A vacuum pump needs 1,500 cylinders a year, with a 110×90 mm bore that three vanes in a 91.92 mm steel rotor sweep at 1,440 rpm; from the rotor's axis (x right, y up, z from mid-length) the bore's lies at (6.36, −6.36). At 70 mm radius about it, each end cover brings M8 screws on the diagonals and 6 mm dowels at 90° and 180°, round a 117×3 O-ring; the inlet valve stands at y=72 (M6 on a 58 mm square, 54 mm chamber, 5.9 mm stem), the oil tank, at 0.6 bar, at x=−72 (M8 studs at y=−80 and 66, z=±30; window y=−57 to 29). Three reed tongues close y=13, z=0 and ±19 from M5 screws at y=−30; a baffle has three at y=−48, an M8 foot stands at (50, −115, −29), M5 shroud spacers at (66, −76), z=−5 and 35, and fan air blows along z.

The bore must run 55 − 9 − 45.96 = 0.04 mm from a steel rotor and shed heat. Cast iron grows with heat nearly as steel does, and it hones to a hard-wearing bore. The sand mould parts at mid-length, with 1° of draft each way.

- **Wall:** 12 mm at mid-length. Each end face holds a 4 mm wide O-ring groove and keeps a 3 mm land inside it.
- **Inlet:** two 20 mm holes pass either side of the valve stem's guide, within the 54 mm chamber. They open into two crescent pockets, up to 7 mm deep, which keep the inlet open until a cell is near its largest.
- **Outlet:** the reed lies in a well 14 mm deep, so the three 12 mm holes are only 13 mm long and trap little gas.
- **Cooling:** seven fins, 19 mm high, run along the shaft as the air does. They also draw cleanly from the sand.

The part in FreeCAD (millimetres):

```python
"""Cylinder."""

import math
import FreeCAD as App
import Part
from FreeCAD import Vector

X, Y, Z = Vector(1, 0, 0), Vector(0, 1, 0), Vector(0, 0, 1)


def holes(at, out, depth, d, pitch=0):
    """Cutters for holes: their mouths, and the way they face; tapped if they have a pitch."""
    cutters = []
    for point in at:
        cutters.append(Part.makeCylinder(d / 2, depth, Vector(*point), -out))
        if pitch:
            cutters.append(Part.makeCylinder((d - pitch) / 2, depth + 2 * pitch, Vector(*point), -out))
    return cutters


def polar(r, angle, about=(0, 0)):
    return about[0] + r * math.cos(math.radians(angle)), about[1] + r * math.sin(math.radians(angle))


def square(side):
    return [(i * side / 2, j * side / 2) for i in (-1, 1) for j in (-1, 1)]


def level(z, points):
    return [(x, y, z) for x, y in points]


M5 = (5, 0.8)
M6 = (6, 1)
M8 = (8, 1.25)
GROOVE_W = 4
GROOVE_DEPTH = 2.3
SAND_DRAFT = 1
SAND_STOCK = 2.5
CORNER_R = 2.5
DIAGONALS = (45, 135, 225, 315)
AXIS_Z = 130
SHROUD_H = 215
SHEET = 1.5
HEM_X = 66
SPACER_L = 30
STAGE_Y, STAGE_L, BORE, OFFSET, SEAL_LINE = 158, 90, 110, 9, 135  # three cells of 0.16 litres: 41 m3/h
END, BORE_AT = STAGE_L / 2, polar(OFFSET, SEAL_LINE + 180)
BARREL_R, EAR_CIRCLE, EAR_R, STAGE_RING = 67, 70, 10, 120
FIN_R, FIN_T, FIN_ANGLES = 86, 7, (-22.5, -7.5, 7.5, 22.5, 255, 270, 285)
BOLTS = [polar(EAR_CIRCLE, a, BORE_AT) for a in DIAGONALS]
DOWELS = [polar(EAR_CIRCLE, SEAL_LINE + a, BORE_AT) for a in (-45, 45)]
INLET_PAD, INLET_FACE, TANK_FACE, NUT_FACE = (-39, 48), 72, -72, -60
PAD_SPAN, CHEST_SPAN, NUT_SPAN, STUDS = (-90, 76), (-66, 53), (-69, 56), [(y, z) for y in (-80, 66) for z in (-30, 30)]
FOOT_H = 15
FOOT_X = 50
FOOT_Y = 187
LEG_W = 19
LEDGE_SPAN = (57, 74)
LEDGE_H = 20
SOLE, LEDGE = FOOT_H - AXIS_Z, SPACER_L + SHEET - SHROUD_H / 2
POCKET_D, POCKET_W, POCKET_AT = 80, 22, polar(22, 66, BORE_AT)  # two crescents keep the inlet open until the cell is at its largest
REED_Y = -30
REED_ROW = (-19, 0, 19)
REED_L = 43
REED_FACE, WELL_SPAN, WELL_W, WELL_R = -58, (-41, 30), 58, 6.5  # the reed lies in a well close to the bore
BAFFLE_Y = -48
SUCTION_ROW = (-16.5, 16.5)
CYLINDER_BOLTS = [c for s in (1, -1) for c in holes(level(s * END, BOLTS), Z * s, 18, *M8)]
CYLINDER_DOWELS = [c for s in (1, -1) for c in holes(level(s * END, DOWELS), Z * s, 10, 6)]  # H7, drilled and reamed through the covers once the rotor's gap is set
TOOLING = holes(level(END, [(FOOT_X, -72), (NUT_FACE, 42)]), Z, STAGE_L, 8)  # for the milling fixture
SUCTION = holes([(0, INLET_FACE, z) for z in SUCTION_ROW], Y, 30, 20)
GUIDE = holes([(0, INLET_FACE, 0)], Y, 26, 6)
OUTLETS = holes([(TANK_FACE, REED_Y + REED_L, z) for z in REED_ROW], -X, 36, 12)
REED_TAPS, BAFFLE_TAPS = (holes([(x, y, z) for z in REED_ROW], -X, 9, *M5) for x, y in ((REED_FACE, REED_Y), (TANK_FACE, BAFFLE_Y)))
STUD_HOLES = holes([(TANK_FACE, y, z) for y, z in STUDS], -X, 16, 9)
FOOT_TAP = holes([(FOOT_X, SOLE, STAGE_Y - FOOT_Y)], -Y, 14, *M8)
HEM_TAPS = holes([(HEM_X, LEDGE, z) for z in (-5, 35)], -Y, 10, *M5)
INLET_BOLTS = square(58)
INLET_TAPS = holes([(x, INLET_FACE, z) for x, z in INLET_BOLTS], Y, 11, *M6)


def block(x=(-500, 500), y=(-500, 500), z=(-500, 500)):
    return Part.makeBox(x[1] - x[0], y[1] - y[0], z[1] - z[0], Vector(x[0], y[0], z[0]))


def ring_groove(d, z):
    at = Vector(*BORE_AT, z - GROOVE_DEPTH)
    outside = Part.makeCylinder((d + GROOVE_W) / 2, 2 * GROOVE_DEPTH, at)
    return outside.cut(Part.makeCylinder((d - GROOVE_W) / 2, 2 * GROOVE_DEPTH, at))


def barrel_outline():
    """The barrel and its two free ears with rounded flanks, and the points where the arcs run smoothly together."""
    ear_r = EAR_R + 1
    a, b, c = BARREL_R + CORNER_R, EAR_CIRCLE, ear_r + CORNER_R
    lean = math.degrees(math.acos((a * a + b * b - c * c) / (2 * a * b)))
    edges, smooth = [], []
    for angle, far, following in ((-45, 0, 45), (45, 180, -45)):
        ear = Vector(*polar(EAR_CIRCLE, angle, BORE_AT))
        flanks = []
        for side in (-1, 1):
            centre = Vector(*polar(BARREL_R + CORNER_R, angle + side * lean, BORE_AT))
            on_barrel = Vector(*polar(BARREL_R, angle + side * lean, BORE_AT))
            on_ear = centre + (ear - centre).normalize() * CORNER_R
            middle = centre + (on_barrel + on_ear - centre * 2).normalize() * CORNER_R
            flanks.append((on_barrel, middle, on_ear))
            smooth += [on_barrel, on_ear]
        first, last = flanks
        tip = Vector(*polar(EAR_CIRCLE + ear_r, angle, BORE_AT))
        edges += [
            Part.Arc(*first).toShape(),
            Part.Arc(first[2], tip, last[2]).toShape(),
            Part.Arc(last[2], last[1], last[0]).toShape(),
            Part.Arc(last[0], Vector(*polar(BARREL_R, far, BORE_AT)), Vector(*polar(BARREL_R, following - lean, BORE_AT))).toShape(),
        ]
    return Part.Wire(edges), smooth


def casting_outline():
    """The outline of the casting at its parting plane, with every sharp corner rounded."""
    h = 10
    barrel, smooth = barrel_outline()
    pieces = [
        Part.makeBox(FIN_R, FIN_T, h, Vector(0, -FIN_T / 2, 0)).rotated(Vector(), Z, angle).translated(Vector(*BORE_AT))
        for angle in FIN_ANGLES
    ]
    pieces += [
        block(INLET_PAD, (0, INLET_FACE + SAND_STOCK), (0, h)),  # inlet pad
        block((NUT_FACE, 0), CHEST_SPAN, (0, h)),  # valve chest
        block((TANK_FACE - SAND_STOCK, NUT_FACE + SAND_STOCK), PAD_SPAN, (0, h)),  # tank flange
        block((FOOT_X - LEG_W / 2, FOOT_X + LEG_W / 2), (SOLE - SAND_STOCK, -30), (0, h)),  # leg
        block((FOOT_X, LEDGE_SPAN[1]), (LEDGE - SAND_STOCK, LEDGE + LEDGE_H), (0, h)),  # ledge for the shroud's spacers
    ]
    prism = Part.Face(barrel).extrude(Z * h).multiFuse(pieces).removeSplitter().Solids[0]
    sharp = [
        e for e in prism.Edges
        if e.BoundBox.ZLength > h / 2
        and all(math.hypot(e.CenterOfMass.x - p.x, e.CenterOfMass.y - p.y) > 0.01 for p in smooth)
    ]
    prism = prism.makeFillet(CORNER_R, sharp)
    return min(prism.Faces, key=lambda f: f.BoundBox.ZMax).OuterWire


def section(outline, inset, z):
    """The outline, drawn in by an inset, at a height."""
    edges = outline.OrderedEdges
    corners = [v.Point for v in outline.OrderedVertexes]
    ends = corners[1:] + corners[:1]
    if sum(a.cross(b).z for a, b in zip(corners, ends)) < 0:  # clockwise
        inset = -inset
    points = []
    for edge, a, b in zip(edges, corners, ends):
        middle = edge.valueAt((edge.FirstParameter + edge.LastParameter) / 2)
        if isinstance(edge.Curve, Part.Line):
            inward = [Z.cross(b - a).normalize()] * 2
        else:
            centre = Part.Circle(a, middle, b).Center
            turn = 1 if (middle - a).cross(b - middle).z > 0 else -1
            inward = [(centre - p).normalize() * turn for p in (a, middle)]
        points.append([p + n * inset + Z * z for p, n in zip((a, middle), inward)])
    drawn = []
    for edge, (a, middle), (b, _) in zip(edges, points, points[1:] + points[:1]):
        if isinstance(edge.Curve, Part.Line):
            drawn.append(Part.LineSegment(a, b).toShape())
        else:
            drawn.append(Part.Arc(a, middle, b).toShape())
    return Part.Wire(drawn)


def cylinder_casting():
    outline = casting_outline()
    h = END + SAND_STOCK
    inset = h * math.tan(math.radians(SAND_DRAFT))
    return Part.makeLoft([section(outline, inset, -h), section(outline, 0, 0), section(outline, inset, h)], True, True)


p = cylinder_casting()
for stock in (
    block(z=(-500, -END)),
    block(z=(END, 500)),
    block(x=(-500, TANK_FACE)),
    block(x=(INLET_PAD[0] - 5, INLET_PAD[1] + 5), y=(INLET_FACE, 500)),
    block(y=(-500, SOLE)),
    block(x=(LEDGE_SPAN[0], 500), y=(-500, LEDGE)),
    block(x=(NUT_FACE, NUT_FACE + 10), y=(NUT_SPAN[1], 500)),  # seats of the tank nuts
    block(x=(NUT_FACE, NUT_FACE + 10), y=(-500, NUT_SPAN[0])),
):
    p = p.cut(stock)

p = p.cut(Part.makeCylinder(BORE / 2, STAGE_L + 2, Vector(*BORE_AT, -END - 1)))
for z in SUCTION_ROW:
    p = p.cut(Part.makeCylinder(POCKET_D / 2, POCKET_W, Vector(*POCKET_AT, z - POCKET_W / 2)))

well = block((TANK_FACE - 1, REED_FACE), WELL_SPAN, (-WELL_W / 2, WELL_W / 2))
well = well.makeFillet(WELL_R, [e for e in well.Edges if e.BoundBox.XLength > 1 and e.BoundBox.YLength < 1 and e.BoundBox.ZLength < 1])
p = p.cut(well)

for z in (END, -END):
    p = p.cut(ring_groove(STAGE_RING, z))

for cutters in (CYLINDER_BOLTS, CYLINDER_DOWELS, TOOLING, SUCTION, GUIDE, INLET_TAPS, OUTLETS, REED_TAPS, BAFFLE_TAPS, STUD_HOLES, FOOT_TAP, HEM_TAPS):
    for cutter in cutters:
        p = p.cut(cutter)

result = p.removeSplitter()
Part.show(result)
```
